Two sprung stop buttons slide along the window of a pipette. Under each runs a carrier that seats the button's spring and steers the button. Heights are from the rail, lengths from the spring's axis.

- Channel: 10.2 mm wide and 1.3 mm high, on a rail with a 4.8 mm slot along its middle. Above it the space is 9.4 mm wide.
- Spring: 3.4 mm outside, pressing with 3.5 to 5.4 N.
- Button: its underside is at 1.95 mm, and it needs at least 0.9 mm of travel before it lands on the carrier. It has a 5.4 mm round bore whose roof is at 6.15 mm.
- Lengthwise: the button's working face is at 4.1 mm, where an indicator meets it. The indicator's foot runs in the same channel, and the button must be touched first.
- On the other side the carrier must meet the channel's end at 6 mm, to limit the widest setting.
- The same part, turned round, serves both buttons: 4,000 a year.

The carrier is a plate 9.9 mm square and 1 mm thick with a round collar on top. At 1 mm it leaves the button 0.95 mm of travel and still has 0.3 mm of play under the channel's roof. Its width bridges the rail's slot and rests 2.5 mm on each side.

The length is set by its two ends. One reaches 3.9 mm from the spring's axis, 0.2 mm short of the button's face, so the indicator meets the button and not the carrier. The other reaches 6 mm and stops against the end of the channel. The full length also keeps the plate straight: 0.3 mm of side play lets it turn by 1.8°.

The collar is 5.2 mm outside and 3.6 mm inside. It holds the spring upright and enters the button's bore with 0.1 mm a side. At 2.5 mm high it stays about 1.5 mm inside the bore when the button is up.

I mould it in acetal, which slides dry under the spring's load.

The model, in FreeCAD:

```python
"""Shoe. Rides on the rail under a stop button and seats its spring.

z = 0 lies 3.95 mm above the rail, and the plate is drawn 0.05 mm clear of it. y runs from the spring's axis toward the indicator.
"""

import FreeCAD as App
import Part
from FreeCAD import Vector

CHANNELS = 12
PITCH = 4.5
PITCH_MAX = 9
STROKE = (CHANNELS - 1) * (PITCH_MAX - PITCH)
SLOT_Y = (11.3, 99.7)
WELL_HALF = 5.1
WELL_DEEP = 3.95
SHOE_T = 1
MARK_Y = 72.7
TOOTH_PITCH = 1.1
INDICATOR_L = 3.6
BUTTON_L = 8.2
WIDE_STOP_TEETH = 11
STOP_OFFSET = (INDICATOR_L + BUTTON_L) / 2
WIDE_STOP_SET = WIDE_STOP_TEETH * TOOTH_PITCH  # from the wide stop's place in STOP_Y to its widest setting
STOP_Y = {"Narrow": MARK_Y + STOP_OFFSET, "Wide": MARK_Y - STROKE + WIDE_STOP_SET - STOP_OFFSET}


def bar(x0, x1, y0, y1, z0, z1):
    return Part.makeBox(x1 - x0, y1 - y0, z1 - z0, Vector(x0, y0, z0))


def make_tube(d, wall, length):
    return Part.makeCylinder(d / 2, length).cut(Part.makeCylinder(d / 2 - wall, length))


top = SHOE_T - WELL_DEEP + 0.05
shoe = bar(0.15 - WELL_HALF, WELL_HALF - 0.15, SLOT_Y[0] - STOP_Y["Wide"] + WIDE_STOP_SET, BUTTON_L / 2 - 0.2, top - SHOE_T, top)
shoe = shoe.fuse(make_tube(5.2, 0.8, 2.5).translated(Vector(0, 0, top))).removeSplitter()

result = shoe
Part.show(result)
```
